To clamp a porthole's lid, an 8 mm bolt swings up from the frame, and this part anchors it to a 3 mm steel plate. Its pivot axis lies 14 mm above the plate, on a 6 mm pin, 25 mm long, with an M6 thread at one end; the bolt's eye is 8 mm wide and 12 mm across with a 1.6 mm washer on each side, pulls up to 1,250 N straight off the plate, and falls outward to rest 39 degrees below level if nothing lies under it. The plate has two 6.2 mm holes, 18.9 mm apart and 0.75 mm inboard of the axis, and ends 6.5 mm outboard of it, the lid's skirt stands 14 mm inboard, and the lid's fork comes down to 21 mm above the plate and should land on this part if overtightened by 2 mm; 4,000 a year, for salt air.

Eye and washers take 11.2 mm, so the ears stand 11.8 mm apart. Over the outside the part is 26 mm wide, which leaves 7.1 mm in each ear: enough for about seven turns of M6 in one, while the other is plain with a small countersink.

It is investment cast in stainless steel 316, and its ears are drilled in line after welding. Two cast pegs, 6 mm across and 2 mm long, find the plate's holes.

The ears are rounded to 5.5 mm about the pivot. That leaves 2.5 mm beside the hole, and 625 N / (2 × 2.5 × 7.1 mm²) gives 18 MPa. It also puts their tops 19.5 mm above the plate, so the fork lands after 1.5 mm of overtightening.

The foot reaches 7 mm inboard but only 5.5 mm outboard, as the plate ends at 6.5 mm. A bridge 5.2 mm high joins the ears, and its outer edge slopes at 39 degrees to carry the fallen bolt.

CAD program (FreeCAD, mm):

```python
"""Clevis. x points outboard, away from the lid. The hanging bolt lies on a ramp at the edge of the bridge."""

import FreeCAD as App
import Part
from FreeCAD import Vector
from math import asin, atan2, cos, hypot, pi, radians, sin, tan

PEG_D = 6
PEG_L = 2
PIVOT_H = 14
HANG = 39
CLEVIS_W, CLEVIS_GAP, CLEVIS_R, CLEVIS_HEEL = 26, 11.8, 5.5, 7
CLEVIS_PEGS = [((CLEVIS_R - CLEVIS_HEEL) / 2, side * (CLEVIS_W + CLEVIS_GAP) / 4) for side in (-1, 1)]
AXLE_D = 6
AXLE_SINK = 7.5
BOLT_D = 8
drilled = True

lean = asin(CLEVIS_R / hypot(CLEVIS_HEEL, PIVOT_H)) - atan2(CLEVIS_HEEL, PIVOT_H)
ramp = [(x, PIVOT_H - BOLT_D / 2 / cos(radians(HANG)) - x * tan(radians(HANG))) for x in (CLEVIS_R - 1, CLEVIS_R + 1)]
top = [(CLEVIS_R * cos(a), PIVOT_H + CLEVIS_R * sin(a)) for a in ((pi + lean) / 2, pi + lean)]

side = -CLEVIS_W / 2
heel = Vector(-CLEVIS_HEEL, side, 0)
toe = Vector(CLEVIS_R, side, 0)
shoulder = Vector(CLEVIS_R, side, PIVOT_H)
crown, back = [Vector(x, side, z) for x, z in top]
outline = Part.Wire([
    Part.LineSegment(heel, toe).toShape(),
    Part.LineSegment(toe, shoulder).toShape(),
    Part.Arc(shoulder, crown, back).toShape(),
    Part.LineSegment(back, heel).toShape(),
])
clevis = Part.Face(outline).extrude(Vector(0, CLEVIS_W, 0))
rims = [
    e for e in clevis.Edges
    if abs(abs(e.CenterOfMass.y) - CLEVIS_W / 2) < 1e-4 and e.CenterOfMass.z > 1e-4
]
clevis = clevis.makeFillet(0.6, rims)

gap_outline = [(-CLEVIS_HEEL, ramp[0][1]), *ramp, (ramp[1][0], 2 * PIVOT_H), (-CLEVIS_HEEL, 2 * PIVOT_H)]
gap_points = [Vector(x, -CLEVIS_GAP / 2, z) for x, z in gap_outline]
gap = Part.Face(Part.makePolygon(gap_points + gap_points[:1])).extrude(Vector(0, CLEVIS_GAP, 0))

pegs = [Part.makeCylinder(PEG_D / 2, PEG_L, Vector(x, y, -PEG_L)) for x, y in CLEVIS_PEGS]
clevis = clevis.cut(gap).multiFuse(pegs)
if drilled:
    pivot = Vector(0, CLEVIS_W / 2, PIVOT_H)
    inward = Vector(0, -1, 0)
    clevis = clevis.cut(Part.makeCylinder(AXLE_D / 2, CLEVIS_W, pivot, inward))
    clevis = clevis.cut(Part.makeCone(AXLE_SINK / 2, 0, AXLE_SINK / 2, pivot, inward))

result = clevis.removeSplitter()
Part.show(result)
```
